One of two side arms that carry a 150 mm wheel; this one also holds the parking brake. Distances are from the wheel's centre, sideways ones from its middle plane.

- Fixed hub: a 90 mm spigot ending 37 out, with six M6 threads on a 50 mm circle and a grease plug 16 forward. The turning wheel reaches 28.5 out, and the heads of its rim screws, on a 117 mm circle, reach 29. A 12 mm brake shaft passes through the centre.
- Pivot pin: 18 mm, 109 forward at axle height. It must line this arm up with its partner.
- Strut: lower pin 100 rearward and 38 down. The strut's eye begins 48.5 out, and its pin needs room for a spanner.
- Brake: 65 mm diameter, three M4 screws on a 56 mm circle, mounting face 51 out.

The strut presses down with 1.28 kN, 2.2 kN on bumps; the pin takes up to 2 kN. The floor is 75 below. Indoors, 400 a year.

S355 plate is cut to outline and milled. The arm lies from 30 to 47 mm out, 1 mm clear of the screw heads on the turning wheel, and is a 65.5 mm radius disc with a nose to the pivot and a lug to the strut.

A recess 90 mm wide and 7 deep centres it on the hub. There is no dowel: the pin sets its angle before the six screws are tightened, so both arms' eyes line up.

A 68 mm boss, 4 mm high, carries the brake. It also leaves 7.7 mm of steel under the sunk M6 heads, where the plain arm would leave 3.7. A hole reaches the grease plug.

The lug is only 13 mm thick, so 5.5 mm stay free before the strut's eye for a spanner on its pin, which screws into an M10 thread. On a bump its 16 mm high neck sees 2.2 kN × 47 mm / 555 mm³ = 186 MPa in bending. The strut stands 17.5 mm to the side of it, which adds about 65 MPa of torsion; together that is about 220 MPa, within S355's yield.

The disc's edge clears the floor by 9.5 mm.

The model, in build123d:

```python
"""Brake arm. It has no dowel: the pivot pin clocks it on the hub before its screws are tightened, so that both eyes lie in line."""

from math import cos, hypot, radians, sin
from build123d import *

PITCH = {2.5: 0.45, 3: 0.5, 4: 0.7, 5: 0.8, 6: 1, 8: 1.25, 10: 1.5}
TAP_DRILL = {2.5: 2.05, 3: 2.5, 4: 3.3, 5: 4.2, 6: 5, 8: 6.8, 10: 8.5}
CLEAR = {2.5: 2.9, 3: 3.4, 4: 4.5, 5: 5.5, 6: 6.6}  # ISO 273
COUNTERBORE = {3: 6, 4: 8, 5: 9.5, 6: 11}
HEAD_SINK = 0.3  # a counterbored head lies so far under the face
RUN_OUT = 2.5  # pitches drilled beyond a blind thread
LEAD = 0.5  # lead-in chamfer
EDGE = 0.3  # broken edge
PIVOT_Y = -109


def polar(r, angle):
    return (r * cos(radians(angle)), r * sin(radians(angle)))


def circle_of(d, angles, centre=(0, 0)):
    return [(centre[0] + x, centre[1] + y) for x, y in (polar(d / 2, a) for a in angles)]


def spaced(count, start=0):
    return [start + k * 360 / count for k in range(count)]


NOSE_R = 16
PIN_D = 18
ARM_IN, ARM_OUT, ARM_R, ARM_BLEND_R = 30, 47, 65.5, 10
ARM_T = ARM_OUT - ARM_IN
LUG_T, LUG_R, LUG_NECK, LUG_STEP_R = 13, 10, 8, 8
LOWER_EYE = (100, -38)
BOSS_D, BOSS_H, BOSS_R = 68, 4, 3.175
WHEEL_SEAL = (90, 105, 6)
HUB_D = WHEEL_SEAL[0]
HUB_END = 37
CAP_SCREWS = circle_of(50, spaced(6, 30))
FILL_AT = (-16, 0)  # the hub is filled here once, with grease for life
BRAKE_ANGLE = 113
BRAKE_PCD, BRAKE_THREAD, BRAKE_SHAFT_HOLE = 56, 8.5, 16
BRAKE_SCREWS = circle_of(BRAKE_PCD, spaced(3, 180 - BRAKE_ANGLE))  # seen from the brake's side


def on_top(points, z):
    return Locations(*[Pos(x, y, z) for x, y in points])


def from_below(points, z):
    return Locations(*[Pos(x, y, z) * Rot(180, 0, 0) for x, y in points])


def hole(d, depth):
    Cylinder(d / 2, depth, align=(Align.CENTER, Align.CENTER, Align.MAX), mode=Mode.SUBTRACT)


def seat(d, depth, lead=EDGE):
    """A bore with its lead-in."""
    hole(d, depth)
    Cone(d / 2, d / 2 + lead, lead, align=(Align.CENTER, Align.CENTER, Align.MAX), mode=Mode.SUBTRACT)


def blind_thread(m, depth):
    hole(m, depth)
    hole(TAP_DRILL[m], depth + RUN_OUT * PITCH[m])


def counterbored(m, depth, head=None):
    hole(CLEAR[m], depth)
    hole(COUNTERBORE[m], head or m + HEAD_SINK)


def arm_outline(side, lug=True):
    """Seen from outside: side 1 is the motor's arm, -1 the brake's."""
    eye = (side * LOWER_EYE[0], LOWER_EYE[1])
    with BuildSketch() as sketch:
        Circle(ARM_R)
        SlotCenterPoint((side * PIVOT_Y / 2, 0), (side * PIVOT_Y, 0), 2 * NOSE_R)
        if lug:
            with Locations(eye):
                Circle(LUG_R)
            with Locations((eye[0] / 2, eye[1])):
                Rectangle(LOWER_EYE[0], 2 * LUG_NECK)
        fillet(sketch.vertices().filter_by(lambda v: abs(hypot(v.X, v.Y) - ARM_R) < 0.01 and abs(v.Y) > 1), ARM_BLEND_R)
        if lug:
            fillet(sketch.vertices().filter_by(lambda v: abs(abs(v.Y - eye[1]) - LUG_NECK) < 0.01 and abs(v.X - eye[0]) < LUG_R), LUG_STEP_R)
    return sketch.face()


def arm_blank(side):
    """What both arms share; z = 0 is the face toward the wheel."""
    with BuildPart() as part:
        extrude(arm_outline(side), LUG_T)
        extrude(arm_outline(side, lug=False), ARM_T)
        with from_below([(0, 0)], 0):
            seat(HUB_D, HUB_END - ARM_IN, 1)
        with on_top([(side * PIVOT_Y, 0)], ARM_T):
            seat(PIN_D, ARM_T, LEAD)
        with on_top([(side * LOWER_EYE[0], LOWER_EYE[1])], LUG_T):
            hole(10, LUG_T)
    return part.part


top = ARM_T + BOSS_H
with BuildPart() as part:
    add(arm_blank(-1))
    with BuildSketch(Plane.XY.offset(ARM_T)):
        Circle(BOSS_D / 2)
    extrude(amount=BOSS_H)
    fillet(part.edges().filter_by(GeomType.CIRCLE).filter_by(lambda e: abs(e.radius - BOSS_D / 2) < 0.01).sort_by(Axis.Z)[0], BOSS_R)
    with Locations((0, 0, top)):
        seat(BRAKE_SHAFT_HOLE, top, LEAD)
    with on_top(CAP_SCREWS, top):  # under the brake
        counterbored(6, top)
    with on_top([(-FILL_AT[0], 0)], top):
        hole(CLEAR[6], top)
    with on_top(BRAKE_SCREWS, top):
        blind_thread(4, BRAKE_THREAD)

result = part.part
```
